Wanted: the upright that joins a truck's tiller head to its hinge. 150 a year.

Origin 54 mm below the hinge axis; heights here are from the axis. The hinge is a 12 mm pin between two cheeks, whose inner faces are 46 mm apart. The upright leans back by up to 65°. Standing, its front rests on an 8 mm pin, 22 mm above the axis and with its centre 24 mm in front. Right back, its rear edges rest on a second 8 mm pin, 12.5 mm below the axis and with its centre 30.1 mm behind. A return spring, 22 mm across and 32 mm long, sits round the hinge pin between the upright's sides. Two cables, 6 and 4 mm thick, climb inside.

The plastic head closes round the upright in two halves, through an opening 45.4 mm wide. It locates on 8 mm pegs at 81 and 166 mm up, on the centreline. A tilt switch needs two M3 threads at 105 and 141 mm, on the inside.

The grip is 260 mm above the axis. Allow for a 500 N shove forward.

Spring and cables want a hollow upright that can be filled from one side, so it is a channel, open to the rear. Outside it is 45 mm wide, which leaves 0.5 mm to each cheek, and 40 mm deep, so its front meets the stop pin.

The shove bends it most at that pin: 500 N × 238 mm = 119 N m. In 3 mm sheet the channel's section modulus is about 2,260 mm³, so the open edges see 53 MPa. The stress is highest lower down, where the front wall ends: the hinge pin holds against the shove with 119 N m / 22 mm = 5.4 kN, which 12 mm higher makes 65 N m. The two sides alone carry that, 31 mm deep and with a modulus of 960 mm³, and see 68 MPa. Plain S235 is enough, and it folds well.

The front wall runs from 12 to 186 mm above the axis. Only the two sides go on down past the hinge, with their corners cut back. The inner width of 39 mm takes the 32 mm spring.

Laser cutting puts in the 8.4 mm holes for the pegs and the cores for the M3 threads before two folds make the channel. The hinge holes are reamed to 12.07 mm through both sides at once, after folding, so they line up.

The part in OpenSCAD (millimetres):

```openscad
// Tiller stem.

$fn = 96;
eps = 0.01;

HINGE_Z = 54;
STEM_HALF = 22.5;
STEM_D = 40;
STEM_T = 3;
STEM_TOP = 240;
HINGE_BORE = 12.07;
PEGS = [[0, 135], [0, 220]];
PEG_D = 8;
TILT_SWITCH_Z = 177;
TILT_SWITCH_HOLES = [-18, 18];  // heights from TILT_SWITCH_Z

t = STEM_T;
r = 3;  // inside the bends
x = STEM_D / 2 - t;  // the web's inner face
y = STEM_HALF - t - r;
low = HINGE_Z + 12;  // the web's lower end

// The sheet's cross-section, running on past the open rear.
module channel_section() {
    module core() {
        translate([-STEM_D, -y]) square([STEM_D + x - r, 2 * y]);
    }
    difference() {
        offset(r = r + t) core();
        offset(r = r) core();
    }
}

// The stem seen from the side, as [x, z]; its front edge lies clear of the web.
module side_outline() {
    bend = x - r;
    rear = -STEM_D / 2;
    polygon([
        [STEM_D / 2 + 1, low],
        [STEM_D / 2 + 1, STEM_TOP],
        [rear, STEM_TOP],
        [rear, low - 18],
        [rear + 10, low - 27],
        [bend - 8, low - 27],
        [bend - 3, low - 20],
        [bend - 3, low]
    ]);
}

module drill_web(y, z, d) {
    translate([x - eps, y, z])
        rotate([0, 90, 0])
            cylinder(d = d, h = t + 2 * eps);
}

// A channel, open to the rear; x = 0 in the plane of its hinge, whose axis lies at z = 54:
// heights here are 54 more than those above the axis.
module tiller_stem() {
    difference() {
        intersection() {
            linear_extrude(STEM_TOP + 1) channel_section();
            rotate([90, 0, 0])
                linear_extrude(2 * STEM_HALF + 2, center = true) side_outline();
        }
        translate([0, 0, HINGE_Z])
            rotate([90, 0, 0])
                cylinder(d = HINGE_BORE, h = 2 * STEM_HALF + 2 * eps, center = true);
        for (z = TILT_SWITCH_HOLES) drill_web(0, TILT_SWITCH_Z + z, 3);
        for (p = PEGS) drill_web(p[0], p[1], PEG_D + 0.4);
    }
}

tiller_stem();
```
